Transverse frame for a catamaran test model, 1,080 mm aft of the stem; two a year. It shapes both hulls and crosses the bridge between them. Widths are from each hull's centre plane (±235 mm from the boat's), heights from the keel.

- Bottom shell inside: flat at 7 mm to ±22, then a bilge curve (control point 88, 24) to 101, 140.
- Planks inside: 107.5 at height 140, 121 at 280.
- Battens 12 mm high run along chine, knuckle and tunnel roof edge, with their inner faces at 101, 114 and 113; another, with its inner face at 110, fills the 9 mm between the knuckle's batten and the deck.
- Tunnel planks have slots at heights 175–195 and 225–245.
- Bridge: roof top 282, deck underside 302.
- Hatch above: 160 mm wide, for batteries and ballast.
- Two rails, 16 x 10, at ±42, underside at 40, carrying 4 kg a hull over three frames.
- Cables up to 7 mm at ±96, height 215; one or two 3 mm leads through the bridge, 101 mm either side of the boat's centre.
- Bilge water must pass.

One plate across both hulls fixes their spacing and shape together, so I cut the whole frame from 4 mm plywood by laser. Every notch and hole then comes from one set-up.

Each hull's part is a U, open at the top over the full 160 mm of the hatch, so packs and ballast drop straight in. The legs are still about 35 mm wide at the 12 mm cable holes, but only 21 mm at the chine notches. The U is narrowest between the rail notches' outer corners and the bilge, where 15 mm is left. The opening's floor is at 45 mm, and the rails sit 5 mm deep in notches there, which places them sideways.

Tabs enter the tunnel planks' slots and hold the frame at its station. Battens lie in corner notches with 0.1 to 0.2 mm for glue. A half-round limber hole at the keel, 16 mm wide, lets water through.

The bridge is 20 mm deep. The lead slots, 16 x 8 mm, lie at mid-depth and leave 6 mm above and below, where bending is carried.

CAD program (build123d, mm):

```python
"""Hold frame fore.

The solid lies flat: its x runs to starboard from the boat's centre plane, y up from the keel, z aft from the frame's fore face.
In the functions, x is the distance aft of the stem and z the height.
"""

import math
from build123d import *

LENGTH = 2000
HULL_Y = 235  # centre plane of each hull
HALF = 125  # half breadth of a hull at the knuckle
SIDE_Y = HULL_Y + HALF
CHINE_HALF = 110
LEDGE = 5  # spray ledge under the chine
CHINE_Z = 104
KNUCKLE_Z = 256
RISE = 1 / 30  # chine and knuckle climb toward the bow at this slope
CHINE_LIFT, SHEER_LIFT = 32, 14  # and by this much more at the stem
JOINT_X = 900  # routed bows ahead of it, planks on frames behind it
STEM_HALF = 3.5
PAD_JOINT, PAD_AFT = 12, 50  # half width of the flat keel pad
WALL = 4  # routed shells
FLOOR_Z = 7  # inside of the keel pad
RIM = 5
PLANK = 3
FLARE = (HALF - CHINE_HALF) / (KNUCKLE_Z - CHINE_Z)
GLUE = 0.1  # play of a glued fit
FRAME_PITCH = 180
FRAME_T = 4
HOLD_FRAME_X = [JOINT_X + k * FRAME_PITCH for k in (1, 2, 3)]
DECK_Z = 305
BEAM_Z = DECK_Z - PLANK  # top of the frames
TUNNEL_Z = 279
ROOF_Z = TUNNEL_Z + PLANK  # top of the tunnel roof
BATTEN_W, BATTEN_H = 8, 12
CLAMP_Z = BEAM_Z - BATTEN_H  # underside of the deck clamps, which thin out forward where the knuckle battens rise under them
TAB_Z, TAB_H = (175, 225), 20  # tabs of the frames, which the tunnel planks hold at their stations
LIMBER_D = 16
BACKING_T = 4
DECK_Y = SIDE_Y - PLANK - BACKING_T
HATCH_W = 200
COAMING_W = 20
RAIL_Y = 42
RAIL_W = 16
RAIL_H = 10
RAIL_Z = 40
WAY_Y, WAY_Z, WAY_D = 96, 215, 12  # cable holes in the frames
SWITCH_WAY, SWITCH_LEAD_Y, SWITCH_LEAD_Z = 8, 101, ROOF_Z + 10  # between the logic switch's leads, and where they pass the frame
SIDES = (-1, 1)  # port, starboard


def outline(points):
    """A sketch inside the given corners."""
    with BuildSketch() as sketch:
        with BuildLine():
            Polyline(*points, close=True)
        make_face()
    return sketch.sketch


def both_ways(points):
    """The corners of a whole outline, from those of its half."""
    return [*points, *[(-u, v) for u, v in reversed(points) if u]]


def plate(sketch, thickness):
    with BuildPart() as part:
        extrude(sketch, amount=thickness, dir=(0, 0, 1))
    return part.part


def bow(x):
    """0 at the joint and behind it, 1 at the stem."""
    return max(JOINT_X - x, 0) / JOINT_X


def chine_z(x):
    return CHINE_Z + (LENGTH - x) * RISE + CHINE_LIFT * bow(x) ** 2


def knuckle_z(x):
    return KNUCKLE_Z + (LENGTH - x) * RISE + SHEER_LIFT * bow(x) ** 2


def chine_half(x):
    return CHINE_HALF - (CHINE_HALF - STEM_HALF) * bow(x) ** 2.2


def bilge(x):
    """Keel, pull and chine point of the bottom's curve: a V forward, a round bilge aft."""
    run = max(x - JOINT_X, 0) / (LENGTH - JOINT_X)
    edge = chine_half(x) - LEDGE * (1 - 0.75 * bow(x) ** 2)
    pad = PAD_JOINT + (PAD_AFT - PAD_JOINT) * run * (2 - run) - 9 * bow(x) * (2 - bow(x)) - 10 * bow(x) ** 8
    full = 0.82 + 0.08 * run - 0.25 * bow(x) ** 2
    low = 0.16 - 0.08 * run + 0.25 * bow(x) ** 2
    return (pad, 0), (pad + (edge - pad) * full, chine_z(x) * low), (edge, chine_z(x))


def bottom_inside(x, inset=0):
    """The same three points for the inside of the bottom shell."""
    keel, pull, edge = bilge(x)
    return (keel[0] - 1, FLOOR_Z + inset), (pull[0] - 0.8 * WALL - inset, pull[1] + WALL + inset), (edge[0] - WALL - inset, edge[1] + RIM)


PLANK_Y = PLANK * math.hypot(1, FLARE)  # the leaning planks, measured level


def plank_tunnel_y(x, z):
    """Wet face of the starboard tunnel plank."""
    return HULL_Y - HALF + FLARE * (knuckle_z(x) - z)


def tunnel_roof_half(x):
    return plank_tunnel_y(x, TUNNEL_Z) + PLANK_Y + BATTEN_W


CLAMP_NOTCH = [(DECK_Y - HULL_Y - BATTEN_W - GLUE, z) for z in (CLAMP_Z - GLUE, BEAM_Z)]


def plank_inside(x, z):
    """Inner face of the leaning planks, from the hull's centre plane."""
    return HALF - FLARE * (knuckle_z(x) - z) - PLANK_Y


def frame_sketch(x, thickness, top=BEAM_Z):
    """The inside of both hulls and of the bridge between them, notched for the battens."""
    keel, pull, edge = bottom_inside(x, GLUE)
    chine_top = edge[1] + BATTEN_H + 2 * GLUE
    low, high = knuckle_z(x + thickness) - BATTEN_H / 2 - 2 * GLUE, knuckle_z(x) + BATTEN_H / 2 + 2 * GLUE
    side, notch = HALF - PLANK, HALF - PLANK - BATTEN_W - GLUE
    if x == JOINT_X:
        sheer = [(notch, high), (side, high), (side, top)]
    else:
        under_clamp = [(side - BACKING_T, high), (side - BACKING_T, CLAMP_Z - GLUE), CLAMP_NOTCH[0]] if high < CLAMP_Z else [(CLAMP_NOTCH[0][0], low + BATTEN_H + 2 * GLUE)]
        sheer = [(notch, under_clamp[0][1]), *under_clamp, CLAMP_NOTCH[1]]
    chine = [edge, (edge[0], chine_top), (plank_inside(x, chine_top), chine_top)]
    outboard = [*chine, (plank_inside(x, low), low), (notch, low), *sheer, (-HULL_Y, top)]
    under, roof_edge = TUNNEL_Z - BATTEN_H - GLUE, HULL_Y - tunnel_roof_half(x) - GLUE
    tabs = [(plank_inside(x, z + up) + out, z + up) for z in TAB_Z for up, out in ((0, 0), (0, PLANK - GLUE), (TAB_H, PLANK - GLUE), (TAB_H, 0))]
    inboard = [*chine, *tabs, (plank_inside(x, under), under), (roof_edge, under), (roof_edge, ROOF_Z), (HULL_Y, ROOF_Z)]
    with BuildSketch() as frame:
        with BuildLine():
            for s in SIDES:
                for way, run in ((1, outboard), (-1, inboard)):
                    at = lambda y, z: (s * (HULL_Y + way * y), z)
                    Bezier(*[at(*p) for p in (keel, pull, edge)])
                    Polyline(at(0, keel[1]), at(*keel))
                    Polyline(*[at(*p) for p in run])
        make_face()
    return frame.sketch


def frame_opening(floor, top):
    """The opening in each hull, and the cable holes beside it."""
    half = HATCH_W / 2 - COAMING_W
    with BuildSketch() as one:
        add(outline(both_ways([(RAIL_Y + RAIL_W / 2 + 4, floor), (half, 115), (half, top)])))
        fillet(one.vertices().group_by(Axis.Y)[1], 60)
        with Locations((-WAY_Y, WAY_Z), (WAY_Y, WAY_Z)):
            Circle(WAY_D / 2)
    with BuildSketch() as both:
        with Locations((-HULL_Y, 0), (HULL_Y, 0)):
            add(one.sketch)
    return both.sketch


x = HOLD_FRAME_X[0]
lead_slots = [(s * SWITCH_LEAD_Y, SWITCH_LEAD_Z) for s in SIDES]

with BuildSketch() as blank:
    add(frame_sketch(x, FRAME_T))
    add(frame_opening(RAIL_Z + RAIL_H / 2, DECK_Z), mode=Mode.SUBTRACT)
    with Locations(*[(s * HULL_Y + r * RAIL_Y, RAIL_Z + RAIL_H / 2) for s in SIDES for r in SIDES]):
        Rectangle(RAIL_W + 2 * GLUE, RAIL_H, mode=Mode.SUBTRACT)
    with Locations(*[(s * HULL_Y, FLOOR_Z) for s in SIDES]):  # limber holes
        Circle(LIMBER_D / 2, mode=Mode.SUBTRACT)
    for place in lead_slots:
        with Locations(place):
            SlotOverall(2 * SWITCH_WAY, SWITCH_WAY, mode=Mode.SUBTRACT)

result = plate(blank.sketch, FRAME_T)
```
